Four of these carry the pulley shafts at the ends of a belt-driven slide, 1,600 a year in all. Each stands on a flat ledge 41 mm long and holds a 12 × 28 × 8 mm ball bearing, whose axis is 16.5 mm above the ledge and 20 mm from the end of the rail's wall. That wall rises 22.5 mm above the ledge.

Across the slide, from its centreline, the pulley's flanges reach 13 mm, the bearing lies between 16 and 24 mm, and the rail's side is at 30 mm, which nothing but the coupling's 12 mm shaft may pass. M4 screws come up through the ledge 24 mm from the centreline, 15.5 mm to each side of the axis. The belt pulls up to 425 N toward the wall. Small covers may be added with M3 screws. The carriage touches the cheek at homing speed, from 23.5 mm above the ledge upward.

The pull is toward the rail's wall, so the cheek is a plain block that butts against it, and the two M4 screws only hold it down. It is milled from 6061-T6 bar and anodised, with the bearing seat masked.

The block is 40 × 34 × 12 mm. It fills the ledge but for 1 mm at the rail's end, ends flush with the rail's side and stands high enough to meet the carriage over 10.5 mm. A blind pocket, 28 H7 and 6 mm deep, takes the bearing. Its floor locates the outer ring, while the other 2 mm of the bearing stand proud. The cheek slides over the bearing by hand, since the outer ring stands still under its load. A 24 mm relief, 0.5 mm deeper, clears the seal and inner ring, and a 14 mm hole passes the shaft.

All holes are symmetrical fore and aft of the axis, so one piece serves left and right at both ends. The M3 threads in the end faces are only 3.5 mm deep, because the pocket lies less than 7 mm behind.

CAD program (CadQuery, mm):

```python
"""Cheek. About the bearing's axis, with its inner face on z = 0. One piece serves all four corners."""

import math
import cadquery as cq

RAIL_W = 60
CHEEK_L, CHEEK_H, CHEEK_T = 40, 34, 12
AXLE_H = 16.5  # above the cheek's foot
CHEEK_HOLE_D = 14
CHEEK_SCREWS = (RAIL_W - CHEEK_T, 31)  # M4 from below; their clearance lets each cheek be set against its bearing and the rail's wall
CHEEK_SCREW_THREAD = 8
COVER_PITCH, COVER_THREAD = 30, 6  # M3 holes for a cover, in the top
COVER_END_H, COVER_END_THREAD = 20.5, 3.5  # and in the ends
BEARING_OD = 28
POCKET_D, POCKET_H = BEARING_OD + 0.01, 6  # seat H7: the outer ring stands still under its load, and the cheek slides over it by hand
POCKET_RELIEF_D, POCKET_RELIEF_H = 24, 0.5  # clears seal and inner ring
EDGE = 0.4  # broken edges and lead-ins
TAP_DRILL = {3: 2.5, 4: 3.3, 5: 4.2, 6: 5}
THREAD_PITCH = {3: 0.5, 4: 0.7, 5: 0.8, 6: 1}


def turned(outline):
    """A solid of revolution about Z, from (radius, z) corners."""
    return cq.Workplane("XZ").polyline(outline).close().revolve(360, (0, 0, 0), (0, 1, 0))


def drill_point(d):
    return d / 2 / math.tan(math.radians(59))


def drilled_depth(size, thread):
    return thread + 2 * THREAD_PITCH[size]


def tapped_hole(size, thread):
    """The room of a blind tapped hole that runs down from the origin."""
    r, core, depth = size / 2, TAP_DRILL[size] / 2, drilled_depth(size, thread)
    return turned([(0, 0), (r + 0.25, 0), (r, -0.25), (r, -thread), (core, -thread), (core, -depth), (0, -depth - drill_point(2 * core))])


CHEEK_HOLES = [hole for s in (-1, 1) for hole in (
    ((s * CHEEK_SCREWS[1] / 2, -AXLE_H, CHEEK_T / 2), (0, -1, 0), 4, CHEEK_SCREW_THREAD),
    ((s * COVER_PITCH / 2, CHEEK_H - AXLE_H, CHEEK_T / 2), (0, 1, 0), 3, COVER_THREAD),
    ((s * CHEEK_L / 2, COVER_END_H - AXLE_H, CHEEK_T / 2), (s, 0, 0), 3, COVER_END_THREAD))]

cheek = (
    cq.Workplane("XY")
    .center(0, CHEEK_H / 2 - AXLE_H)
    .rect(CHEEK_L, CHEEK_H)
    .extrude(CHEEK_T)
    .cut(cq.Workplane("XY").circle(POCKET_D / 2).extrude(POCKET_H))
    .cut(cq.Workplane("XY").circle(POCKET_RELIEF_D / 2).extrude(POCKET_H + POCKET_RELIEF_H))
    .cut(cq.Workplane("XY").circle(CHEEK_HOLE_D / 2).extrude(CHEEK_T))
    .faces("<Z or >Z")
    .edges()
    .chamfer(EDGE)
)
for mouth, way, size, thread in CHEEK_HOLES:
    place = cq.Plane(origin=mouth, normal=way).location
    cheek = cheek.cut(cq.Workplane(obj=tapped_hole(size, thread).val().moved(place)))

result = cheek
```
